Between a gripper's motor and its screw sits a small friction clutch that slips at 0.04 N m. You design its housing, the driven half. Measure from the end face of the motor's tube.

The motor's shaft, 4 mm across, ends at 7 mm. It turns a disc, 11 mm across and 2 mm thick, which must rub on your housing. A wave washer behind the disc, 11 mm across and 0.5 mm high when fitted, presses with 23 N. A lid, M12 x 0.5 and 2.5 mm thick, closes the housing on the motor's side. Toward the gripper, a universal joint begins at 9 mm, with a 4.03 mm bore 8 mm deep and an M3 set screw at 13 mm.

Screw ends on the arm stand 8 mm from the axis. It all runs flooded in fresh water. One a year.

Housing and output are one turned piece, so nothing between them can work loose: a cup of 14 mm diameter from 1 to 9 mm, and a 4 mm stub that enters the joint by 7.5 mm. It clears the screw ends by 1 mm. It runs wet and one face rubs, so it is stainless steel.

The cup is 5 mm deep, just the lid, the fitted washer and the disc: 2.5 + 0.5 + 2. The M12 x 0.5 thread stops 1.5 mm above the floor; below it the 11.5 mm bore leaves the disc free to turn.

In the floor a 4.1 mm hole takes the last millimetre of the motor's shaft and keeps the cup centred. With two rubbing faces at about 4 mm radius, 0.04 N m asks a friction of 0.04 / (23 x 0.004 x 2) = 0.22. A shallow dimple in the stub receives the joint's set screw.

CAD program (CadQuery, mm):

```python
"""Clutch cup. z runs along the arm toward the gripper, from the arm's shoulder axis; the end face of the motor's tube lies at z = 37. Its stub goes into the universal joint."""

import cadquery as cq

BOND = 0.1
MOTOR_SHAFT = (4, 18)
ARM_DRIVE_X = 37
JOINT_X = (46, 94)
JOINT_BORE_L = 8
CLUTCH_X = ARM_DRIVE_X + 1
CLUTCH_D = 14
CLUTCH_THREAD = 12
CLUTCH_PITCH = 0.5
CLUTCH_LID_T = 2.5
CLUTCH_DISC, WAVE_WASHER, CLUTCH_PILOT_L = (11, 2), (11, 7, 0.5), 1.5  # the washer is 1.2 high when free, and presses with 23 N
CLUTCH_DEPTH = CLUTCH_LID_T + WAVE_WASHER[2] + CLUTCH_DISC[1]
SCREW_D = 4
DIMPLE_D, DIMPLE_DEPTH = 3.1, 0.26  # for the joint's set screws

mouth = cq.Workplane("XY", origin=(0, 0, CLUTCH_X))

cup = (
    mouth.circle(CLUTCH_D / 2)
    .extrude(JOINT_X[0] - CLUTCH_X)
    .faces("<Z or >Z")
    .edges()
    .chamfer(0.3)
)
stub = (
    cq.Workplane("XY", origin=(0, 0, JOINT_X[0]))
    .circle(SCREW_D / 2)
    .extrude(JOINT_BORE_L - 0.5)
    .faces(">Z")
    .edges()
    .chamfer(0.3)
)

dimple = (
    cq.Workplane("XZ", origin=(SCREW_D / 2, 0, JOINT_X[0] + JOINT_BORE_L / 2))
    .polyline([
        (0.5, 0),
        (0.5, DIMPLE_D / 2),
        (-DIMPLE_DEPTH, DIMPLE_D / 2),
        (-DIMPLE_DEPTH - 0.3 * DIMPLE_D, 0),
    ])
    .close()
    .revolve(360, (0, 0), (1, 0))
)

result = (
    cup.union(stub)
    .cut(mouth.circle((CLUTCH_THREAD - CLUTCH_PITCH) / 2).extrude(CLUTCH_DEPTH))
    .cut(mouth.circle(CLUTCH_THREAD / 2).extrude(CLUTCH_DEPTH - 3 * CLUTCH_PITCH))
    .cut(mouth.circle((MOTOR_SHAFT[0] + BOND) / 2).extrude(CLUTCH_DEPTH + CLUTCH_PILOT_L))
    .cut(dimple)
)
```
